Bristle tufts that sweep dirt from the wall into a robot vacuum need a hub, and the owner must be able to pull it off to cut hair away. Heights are from the floor. The drive ends in a 4.2 mm square peg, from a shoulder at 8.6 mm down to 3.3 mm. Two small barbs on it are 5.1 mm across at 4.5 mm and slope back at 45 degrees to the peg's faces at 4.95 mm; a 1.4 mm slit lets the two halves of the peg spring inward. The robot's underside is at 9 mm. The bought tufts are 3 mm wide, 2.4 mm thick and 60 mm long, and their tips should sweep a radius of 72 mm. Torque is 0.03 N m in use and 0.1 N m in a jam, at 150 rpm. Make 120,000 a year.

The hub runs close over the floor, hits door edges and is snapped on and off for years, so I mould it in PA6, which is tough and springy. It lies between 3.5 and 8.4 mm, clear of both floor and robot.

Three arms, reaching 24 mm from the axis, support the tufts close to where they bend. Each has a socket 3.1 mm wide and 3.2 mm deep, open at the top, so a tuft is laid in and glued. There is 1.65 mm of wall beside it and 1.7 mm below.

The 4.3 mm square hole drives on the peg. Below it a 5.6 mm recess makes a ledge at 4.95 mm, which rests on the barbs: a push clicks the hub on, and a firm pull frees it. A ring-shaped hollow in the middle keeps the walls even and saves material.

CAD program (CadQuery, mm):

```python
"""Side brush."""

import cadquery as cq

DRAFT = 0.6
FLOOR = 9.0
BRUSH_PEG = 4.2
BRUSH_HUB_Z = 3.5
TUFT_R = 15.0
TUFT_Z = 5.2
BARB = 0.45
BARB_Z = 4.5

z0, z1 = BRUSH_HUB_Z, FLOOR - 0.6
top = cq.Workplane("XY", origin=(0, 0, z1))
bottom = cq.Workplane("XY", origin=(0, 0, z0))

# Hub with three arms, narrowing downwards
brush = top.circle(20 / 2).extrude(z0 - z1, taper=DRAFT)
arm_outline = cq.Sketch().rect(TUFT_R + 9, 6.4).vertices().fillet(1)
arm = (
    top.center((TUFT_R + 9) / 2, 0)
    .placeSketch(arm_outline)
    .extrude(z0 - z1, taper=DRAFT)
)
for k in range(3):
    brush = brush.union(arm.rotate((0, 0, 0), (0, 0, 1), 120 * k))

# Ring pocket around the central boss
ring_depth = z1 - (z0 + 1.8)
boss = top.circle(9 / 2).extrude(-ring_depth, taper=-DRAFT)
ring = top.circle(16.6 / 2).extrude(-ring_depth, taper=DRAFT).cut(boss)
brush = brush.cut(ring)

# Square peg hole, wider at the bottom for the barbs
peg_hole = (
    bottom.rect(BRUSH_PEG + 0.1, BRUSH_PEG + 0.1)
    .extrude(z1 - z0)
    .edges("|Z")
    .fillet(0.6)
)
barb_recess = (
    bottom.rect(5.6, 5.6)
    .extrude(BARB_Z + BARB - z0)
    .edges("|Z")
    .fillet(1)
)
brush = brush.cut(peg_hole).cut(barb_recess)

# Tuft slots, open at the arm ends
slot = (
    top.center(TUFT_R + 3.5, 0)
    .rect(15, 3.1)
    .extrude(TUFT_Z - z1, taper=DRAFT)
)
for k in range(3):
    brush = brush.cut(slot.rotate((0, 0, 0), (0, 0, 1), 120 * k))

result = brush
```
